- A plate for the seller's printed name, on the front of a refrigerator's freezer door.
- It sits at the top right, with its middle 272 mm right of the door's centre line and 1,600 mm above the floor.
- The painted steel there is flat up to 325 mm from the centre line, then curves back.
- The print needs a flat field of at least 60 × 25 mm.
- No holes may be made in the door skin, as foam is poured behind it.
- People wipe it with wet cloths and brush past it with sleeves.
- 100,000 a year.

With no holes allowed, the badge is stuck on, so it needs a flat back and little weight. I mould it in ABS, 2 mm thick, with an edge gate that keeps the gate mark off the face.

It is 92 × 48 mm. Its right end comes to 272 + 46 = 318 mm, which stays 7 mm inside the flat of the door, so the adhesive bears over the whole back. The left end is a half circle of 24 mm radius and the right corners have 5 mm. That leaves ample flat face for the 60 × 25 mm print.

The front edge is rounded by 1 mm all round, so that cloths and sleeves slide over it. The back edge stays sharp and closes against the paint.

CAD program (CadQuery, mm):

```python
"""Badge, lying on its back: the origin is the middle of the back face, X points right, Y up the door and Z out of it."""

import cadquery as cq

BADGE = (92, 48, 2)

w, h, t = BADGE
result = (
    cq.Workplane("XY")
    .moveTo(-w / 2 + h / 2, -h / 2)
    .lineTo(w / 2 - 5, -h / 2)
    .tangentArcPoint((5, 5))
    .lineTo(w / 2, h / 2 - 5)
    .tangentArcPoint((-5, 5))
    .lineTo(-w / 2 + h / 2, h / 2)
    .threePointArc((-w / 2, 0), (-w / 2 + h / 2, -h / 2))
    .close()
    .extrude(t)
    .faces(">Z")
    .edges()
    .fillet(1)
)
```
